- Left side of an open stand that carries a bench instrument's housing above a drip tray. 300 a year.
- Datum: outer face, underside of the tray, rear face of the stand.
- Tray, joined for good: 172 mm deep. Its floor runs out to the frame's inner face. Its front and rear rims are 18 mm high and end 7 mm in from the outer face; the front rim leans back by 5°.
- Housing: rests at 217 mm height, held by two M5 screws from above, 12 mm in from the outer face, 41 and 121 mm ahead of the rear face. Its front lies 154.5 mm ahead of the rear face.
- Earth: the mains-powered housing earths the stand through these two screws, on seats free of paint. The antistatic lead of the solvent can is bonded to the tray and relies on this path.
- A can 250 mm wide slides in from the front. The stand is 316 mm wide over both sides.
- Load: 50 N down on this side.
- Laboratory bench, solvent drips.

The frame has to join a 172 mm deep tray to a housing whose front lies 154.5 mm ahead of the rear face. The front post therefore leans 5°, in line with the tray's rim.

It is one piece of 1.5 mm steel, laser cut, bent three times, welded to the tray and powder coated against drips. The rail's top round both screw holes and the nuts' threads are masked for the coating, so that bare metal earths the stand. Both posts are angles, 28 mm deep with a 7 mm flange that meets the rims. The front flange widens to 12 mm at the top. A large opening between the posts saves mass and leaves an 18 mm bar along the foot for the weld.

The third bend makes a rail, 22 mm wide and 100 mm long, with two 6.4 mm holes for pressed-in M5 nuts. The rest of the top edge lies 1.5 mm lower, so the housing bears on the rail alone. At 25 N a post, on about 50 mm², the direct stress is 0.5 MPa. The screws lie about 11 mm inward of the post's centroid, so the post also bends: 25 N × 11 mm = 275 N·mm, on a section modulus of about 20 mm³, adds 14 MPa. Mild steel yields at 140 MPa or more; strength does not decide the sheet.

CAD program (OpenSCAD, mm):

```openscad
// Side frame. Origin: outer face, underside of the tray, middle of the stand's depth (86 mm ahead of its rear face); x points inward, y to the rear.

$fn = 96;
eps = 0.01;

SHEET = 1.5;
BEND_R = 1.5;
BEND_OUT = SHEET + BEND_R;
RELIEF = 1.5;
CLINCH_HOLE = 6.4;
STAND_W = 316;
STAND_H = 217;
STAND_FRONT = 1.5;
STAND_D = 172;  // depth of the tray
RAKE = 5;  // degrees that the front post leans back from its foot
RIM_H = 18;
POST_W = 7;
POST_D = 28;
RAIL_W = 22;
RAIL_L = 100;
RAIL_Y = 73.5;
GUSSET_W = 12;
GUSSET_H = 12;
GUSSET_HOLE = [8.5, 211, 3];  // x, height along the post, diameter
BOLT_X = 146;
BOLT_Y = 40;
LEAN = tan(RAKE);
STAND_Y = STAND_FRONT - STAND_H * LEAN + STAND_D / 2;

half = STAND_D / 2;
top = STAND_H - SHEET;
rail = RAIL_Y - STAND_Y;

// A point (y, z) at a distance behind the front post's leaning face.
function front(z, back) = [z * LEAN - half + back, z];

function about(half, middle = 0) = [middle - half, middle + half];

// A block between two values on each axis.
module slab(x, y, z) {
    translate([x[0], y[0], z[0]])
        cube([x[1] - x[0], y[1] - y[0], z[1] - z[0]]);
}

// A rectangle with its corner at the origin rounded.
module rounded_corner(x, y, r) {
    hull() {
        translate([r, r]) circle(r);
        translate([r, 0]) square([x - r, y]);
        translate([0, r]) square([x, y - r]);
    }
}

// The section of sheet bent at the origin, with legs along x and y.
module strip(x, y) {
    difference() {
        rounded_corner(x, y, BEND_OUT);
        translate([SHEET, SHEET]) rounded_corner(x, y, BEND_R);
    }
}

// The frame of the front post: z runs up along its lean.
module raked() {
    translate([0, -half, 0]) rotate([-RAKE, 0, 0]) children();
}

module posts_and_web() {
    raked()
        translate([0, 0, -5])
            linear_extrude(height = STAND_H + 10)
                strip(GUSSET_W, POST_D);
    linear_extrude(height = top)
        translate([0, half]) mirror([0, 1])
            strip(POST_W, POST_D);
    rotate([90, 0, 90])
        linear_extrude(height = SHEET)
            polygon([
                front(0, POST_W),
                [half - POST_W, 0],
                [half - POST_W, top],
                front(top, POST_W)
            ]);
}

// Narrows the front flange below its gusset.
module waist() {
    rotate([90, 0, 0])
        linear_extrude(height = STAND_D + 2 * eps, center = true)
            polygon([
                [POST_W, -eps],
                [GUSSET_W + eps, -eps],
                [GUSSET_W + eps, top - GUSSET_H + eps],
                [POST_W, top - 2 * GUSSET_H]
            ]);
}

module top_rail() {
    translate([0, rail, 0]) rotate([90, 0, 0])
        linear_extrude(height = RAIL_L, center = true)
            translate([0, STAND_H]) mirror([0, 1])
                strip(RAIL_W, 8);
}

module opening() {
    translate([-eps, 0, 0]) rotate([90, 0, 90])
        linear_extrude(height = SHEET + 2 * eps)
            offset(r = 4) offset(delta = -4)
                polygon([
                    front(RIM_H, POST_D),
                    [half - POST_D, RIM_H],
                    [half - POST_D, STAND_H - POST_D],
                    front(STAND_H - POST_D, POST_D)
                ]);
}

difference() {
    union() {
        difference() {
            posts_and_web();
            for (ends = [[-20, 0], [top, top + 20]])
                slab([-eps, GUSSET_W + eps], about(STAND_D), ends);
            waist();
            slab([-eps, SHEET + eps], about(RAIL_L / 2 + RELIEF, rail), [STAND_H - BEND_OUT - 1, STAND_H]);
        }
        top_rail();
    }
    opening();
    raked()
        translate([GUSSET_HOLE[0], -eps, GUSSET_HOLE[1]]) rotate([-90, 0, 0])
            cylinder(d = GUSSET_HOLE[2], h = SHEET + 2 * eps);
    for (y = about(BOLT_Y, rail))
        translate([STAND_W / 2 - BOLT_X, y, top - eps])
            cylinder(d = CLINCH_HOLE, h = SHEET + 2 * eps);
}
```
